Please close the underside of the robot's cast base. Positions are from the base's centre, x forward and y left. The seat is four flat bosses, 44 mm wide, at the edge of a 720 mm round recess, 15 mm above the soles of the feet; between them the wall leaves a ledge only 2.5 mm wide. Between the feet, the pedestal stands 2 mm higher than the soles; in its middle it has a 300 mm round opening. Each boss has one M6 thread, facing down; the four lie on a 680 mm circle at 45° to the axes.

The cable trunk, 27 mm thick, comes in from the rear, lies on this part and is strapped to a small bracket. The bracket is held by two M6 screws at (−258, 58) and (−282, 58). Reckon with 50 N of cable.

Hose water can run down the cable passage in the middle and must not collect. All screw heads have to stay clear of the pedestal. Quantity: 600 a year.

Only a few cables rest on it, so a flat disc of 3 mm DC01 is enough. It is laser-cut and zinc-plated against the water, needs no bend, and weighs 9.5 kg, which one fitter can hold up while he starts the screws.

The disc is 716 mm across and leaves 2 mm all round in the recess. Its underside lies 10 mm over the pedestal; a low M6 button head takes 3.3 mm of that and leaves almost 7.

Six 6.6 mm holes serve the four base screws and the two of the bracket. Four 10 mm drains lie on a 100 mm circle. The disc hangs from four screws and sags 0.5 to 1 mm in the middle, where the water lands, so drains near the edge would leave a puddle there. These take the water where it lands, on both sides of the trunk, and drip through the pedestal's opening.

The part in build123d (millimetres):

```python
"""Bottom plate. z = 0 is its underside, 12 mm above the soles of the feet."""

import math
from collections import namedtuple
from build123d import *

DRAFT = 2
LEAD_IN = 0.8
PITCH = {3: 0.5, 4: 0.7, 5: 0.8, 6: 1, 8: 1.25, 10: 1.5, 12: 1.75, 16: 2, 20: 2.5, 24: 3}
CLEAR = {3: 3.4, 4: 4.5, 5: 5.5, 6: 6.6, 8: 9, 10: 11, 12: 13.5, 16: 17.5, 24: 26}
BASE_RIM = 15
BOTTOM_D, BOTTOM_CIRCLE = 716, 680
MOUTH_ANGLE = 20
SHEET_T, K_FACTOR = 3, 0.38
BRACKET_HOLES = [(40, -12), (40, 12)]


def polar(r, angle, x=0, y=0):
    return x + r * math.cos(math.radians(angle)), y + r * math.sin(math.radians(angle))


def ring(d, count, start=0):
    return [polar(d / 2, start + 360 * k / count) for k in range(count)]


def level(z, x=0, y=0, out=1):
    return Plane((x, y, z), x_dir=(1, 0, 0), z_dir=(0, 0, out))


def belt(wheels, grow=0):
    """The outline that wraps the circles (x, y, r) anticlockwise; a negative r is a hollow curve."""
    wheels = [(x, y, r + grow) for x, y, r in wheels]
    if len(wheels) == 1:
        return Wire.make_circle(wheels[0][2], Plane(wheels[0][:2]))
    pairs = list(zip(wheels, wheels[1:] + wheels[:1]))
    normals = [math.degrees(math.atan2(b[1] - a[1], b[0] - a[0]) - math.acos((a[2] - b[2]) / math.dist(a[:2], b[:2]))) for a, b in pairs]
    edges = []
    for k, (a, b) in enumerate(pairs):
        way = math.copysign(1, a[2])
        sweep = way * (way * (normals[k] - normals[k - 1]) % 360)
        edges.append(Edge.make_three_point_arc(*[polar(a[2], normals[k - 1] + sweep * f, *a[:2]) for f in (0, 0.5, 1)]))
        edges.append(Edge.make_line(polar(a[2], normals[k], *a[:2]), polar(b[2], normals[k], *b[:2])))
    return Wire(edges)


def slab(wheels, plane, *heights, edge=0, draft=DRAFT):
    """A drafted prism from the plane to one height, or to one on each side, with its far edges rounded."""
    levels = sorted({0, *heights}) if draft or len(heights) == 1 else heights
    solid = Solid.make_loft([Pos(0, 0, h) * belt(wheels, -abs(h) * math.tan(math.radians(draft))) for h in levels], ruled=True)
    if edge:
        solid = solid.fillet(edge, [e for e in solid.edges() if any(abs(e.center().Z - h) < 0.01 for h in heights)])
    return solid.transform_shape(plane.reverse_transform)


def turned(profile):
    """The profile (r, z) revolved about z; a third number rounds that corner."""
    with BuildPart(mode=Mode.PRIVATE) as part:
        with BuildSketch(Plane.XZ) as outline:
            Polygon(*[p[:2] for p in profile], align=None)
            for r, z, radius in (p for p in profile if len(p) == 3):
                fillet(outline.vertices().sort_by_distance((r, z, 0))[0], radius)
        revolve(axis=Axis.Z)
    return part.part


Cut = namedtuple("Cut", "kind name plane spots d depth pitch cored run", defaults=(0, 0, 0))
CENTRE = [(0, 0)]


def tapped(name, plane, d, depth, spots=CENTRE, pitch=0):
    return Cut("tap", name, plane, spots, d, depth, pitch or PITCH[d])


def tap_drill(cut):
    """Diameter and depth of the hole under a thread or a reamer."""
    return round((cut.d - cut.pitch) * 20) / 20, cut.depth + 3 * cut.pitch


def drill_point(cut):
    return 118 if cut.kind == "ream" else 140


def cutter(cut):
    r = cut.d / 2
    if cut.kind in ("face", "groove"):
        return Solid.make_cylinder(r, cut.depth)
    if cut.kind == "channel":
        return turned([(r - 2, 1), (r - 2, -cut.depth), (r + 2, -cut.depth), (r + 2, 1)])
    if cut.kind == "bore":
        return turned([(0, 1), (r + LEAD_IN, 1), (r + LEAD_IN, 0), (r, -LEAD_IN), (r, -cut.depth), (0, -cut.depth)])
    if cut.kind == "mouth":
        flare = cut.depth * math.tan(math.radians(MOUTH_ANGLE))
        return turned([(0, 1), (r + flare, 1), (r + flare, 0), (r - flare, -2 * cut.depth), (0, -2 * cut.depth)])
    if cut.kind == "slot":
        return slab([(0, 0, r), (cut.run, 0, r)], Plane.XY, -cut.depth, 1, draft=0)
    if cut.kind == "pocket":
        return turned([(0, 1), (r, 1), (r, -cut.depth), (0, -cut.depth)])
    point = 1 / math.tan(math.radians(drill_point(cut) / 2))
    if cut.kind == "drill":
        return turned([(0, 1), (r, 1), (r, -cut.depth), (0, -cut.depth - r * point)])
    core, deep = tap_drill(cut)
    if cut.kind == "ream":
        return turned([(0, 1), (r, 1), (r, -deep), (core / 2, -deep), (0, -deep - core / 2 * point)])
    return turned([(0, 1), (r, 1), (r, -cut.depth), (core / 2, -cut.depth), (core / 2, -deep), (0, -deep - core / 2 * point)])


def machined(blank, cuts, rooms=()):
    """The blank, less its cored rooms, with every flat, seat and hole."""
    tools = [cutter(cut) for cut in cuts]
    with BuildPart() as piece:
        add(blank)
        for room in rooms:
            add(room, mode=Mode.SUBTRACT)
        for cut, tool in zip(cuts, tools):
            with Locations(*places(cut)):
                add(tool, mode=Mode.SUBTRACT)
    return piece.part


def places(cut, lift=0):
    return [cut.plane.location * Pos(x, y, lift) for x, y in cut.spots]


BOTTOM_SCREWS = tapped("bottom plate screws", level(BASE_RIM, out=-1), 6, 14, ring(BOTTOM_CIRCLE, 4, 45))
Sheet = namedtuple("Sheet", "t flat bends cuts", defaults=((), ()))  # a bend: the way to its flange, where it starts, 1 up or -1 down


def allowance(t):
    """The length of a square bend whose inner radius is one thickness."""
    return math.pi / 2 * (1 + K_FACTOR) * t


BASE_BRACKET = Plane((-270, 18, BASE_RIM), x_dir=(0, 1, 0), z_dir=(0, 0, 1))
BASE_BRACKET_HOLES = [tuple(BASE_BRACKET.from_local_coords(spot))[:2] for spot in BRACKET_HOLES]
DRAINS = ring(100, 4, 45)  # in the middle, where the plate sags, for what comes down the cable guide; the base holds only sheathed cables


def bottom_plate_sheet():
    with BuildSketch() as flat:
        Circle(BOTTOM_D / 2)
        with Locations(*BOTTOM_SCREWS.spots, *BASE_BRACKET_HOLES):
            Circle(CLEAR[6] / 2, mode=Mode.SUBTRACT)
        with Locations(*DRAINS):
            Circle(5, mode=Mode.SUBTRACT)
    return Sheet(SHEET_T, flat.sketch)


sheet = bottom_plate_sheet()

with BuildPart() as blank:
    extrude(sheet.flat, sheet.t, dir=(0, 0, 1))
part = blank.part.solid()
for way, start, up in sheet.bends:
    out = Vector(*polar(1, way))
    root, hinge = Plane(out * start, z_dir=out), Axis(out * start + Vector(0, 0, sheet.t * (0.5 + 1.5 * up)), out.cross(Vector(0, 0, up)))
    web, flange = part.split(root, Keep.BOTTOM), part.split(root.offset(allowance(sheet.t)), Keep.TOP)
    knee = Solid.revolve(web.faces().sort_by(Axis((0, 0, 0), out))[-1], 90, hinge)
    part = web.fuse(knee, flange.translate(out * -allowance(sheet.t)).rotate(hinge, 90)).solid()

result = machined(part, sheet.cuts)
```
